Design the fixed bearing of a pool cleaner's hose swivel, which an owner can take out by hand to rinse. Heights are from the end face of the housing. Its bore is 46.7 mm, narrowing to 46.2 mm at 21 mm deep. Its neck is 49.6 mm across, with two opposite lugs 26 mm wide that reach 52 mm diameter. They are 1.9 mm thick from the end face, with 2.3 mm of room beneath. A stop closes one end of this room, 10.2 mm from the lug's middle, and near the other end a pip stands 0.55 mm out from the neck. An ABS stem turns inside, 40.3 mm across at the top and 39.9 mm at the bottom. A plastic thrust washer, 57 mm outside and 40.8 mm inside, presses down with 38 N from 2 mm above the end face. A retaining ring on the stem waits 21.5 mm below it, and pulls up with 40 N in lifting. It runs in pool water with fine grit, and we need 30,000 a year.

The stem is ABS, so a different plastic should run on it: PP, which also takes chlorine and flexes enough for a catch. The bore follows the stem's taper with 0.25 mm of play all round. The seal is the washer, which the 38 N holds on the flange: a little water leaks through, but no tight seal drags on the stem.

The bush is 23 mm long, which leaves 0.5 mm to the retaining ring. Outside it clears the housing by 0.15 mm. The 55 mm flange gives the washer about 940 mm² to run on, only 0.04 MPa under 38 N.

A skirt under the flange carries two hooks, 20 mm wide and 2 mm thick, which turn in under the lugs, over the pips and against the stops. They clear the neck by 0.2 mm, so the skirt gives 0.35 mm at each pip. Lifting shears them with 40 N / 80 mm² = 0.5 MPa. Each hook is an undercut, so the mould reaches it through a window in the flange. The washer covers both windows. No slides are needed. But each window cuts its hook off from the flange, and the skirt outside it, 1.2 mm thick and 6 mm high, carries the hook as a bridge 20 mm long. Half the lifting load bends it with 20 N × 20 mm / 8 = 50 N·mm; over 1.2 × 6² / 6 = 7.2 mm³ that is 7 MPa, and PP yields near 30 MPa.

The part in CadQuery (millimetres):

```python
"""Swivel bush. Its flange is the lip at the housing's mouth: a turn by hand frees it with the whole swivel. z = 0 is the thrust face, 2 mm above the housing's end face; the stem runs in the bore."""

from math import radians, tan
import cadquery as cq

DRAFT = 0.6
PLAY = 0.2
LEAD_IN = 0.6
SOCKET_D = 39.5
HEAD_L = 98
BARREL_D = 52
BARREL_BORE = 45.6
DOME_AT = 44
LIP_D = 55
LIP_L = 6
WASHER_T = 2.6
BUSH_L = 23
BUSH_FLANGE_T = 2
BUSH_PLAY = 0.15
JOURNAL_PLAY = 0.25
BAYONET_NECK_D = 49.6
HOOK_W = 20
HOOK_T = 2
STEM_D = 40.4
K = tan(radians(DRAFT))


def turned(section):
    """A body of revolution about Z, from (radius, height) corners."""
    return cq.Workplane("XZ").polyline(section).close().revolve(360, (0, 0, 0), (0, 1, 0))


def barbs(section, width):
    """Two opposite pieces of a turned section, cut to a width."""
    return turned(section).intersect(cq.Workplane("XY").box(2 * SOCKET_D, width, 400))


def bore_radius(depth):
    """The radius of the housing's bore at a depth below the thrust face."""
    return BARREL_BORE / 2 + (HEAD_L - DOME_AT - depth) * K


def stem_radius(depth):
    """The stem's radius at a depth below the washer's upper face."""
    return STEM_D / 2 - depth * K


JOURNAL_L = WASHER_T + BUSH_L


def hook_windows():
    """The openings in the bush's flange through which its hooks are moulded; the thrust washer covers them."""
    low, inner, outer = HOOK_T - LIP_L, BAYONET_NECK_D / 2 + PLAY, BARREL_D / 2 + PLAY - 0.05
    ring = turned([(inner, low), (outer, low), (outer + 0.05, 0), (inner - 0.1, 0)])
    return ring.intersect(cq.Workplane("XY").workplane(offset=low).rect(2 * LIP_D, HOOK_W).extrude(-low, taper=-1))


def outer(depth):
    return bore_radius(depth) - BUSH_PLAY


lip, skirt, bore = LIP_D / 2, BARREL_D / 2 + PLAY, stem_radius(WASHER_T) + JOURNAL_PLAY
part = turned([(outer(BUSH_FLANGE_T), -BUSH_FLANGE_T), (skirt - 0.1, -BUSH_FLANGE_T), (skirt, -LIP_L), (lip - 0.1, -LIP_L), (lip, 0), (bore + LEAD_IN, 0), (bore, -LEAD_IN),
               (stem_radius(JOURNAL_L) + JOURNAL_PLAY, -BUSH_L), (outer(BUSH_L) - LEAD_IN, -BUSH_L), (outer(BUSH_L), LEAD_IN - BUSH_L)])
# bayonet hooks
hook = BAYONET_NECK_D / 2 + PLAY
part = part.union(barbs([(hook + 0.3, -LIP_L), (skirt + 0.5, -LIP_L), (skirt + 0.5, HOOK_T - LIP_L), (hook, HOOK_T - LIP_L), (hook, 0.3 - LIP_L)], HOOK_W))
part = part.cut(hook_windows())

result = part
```
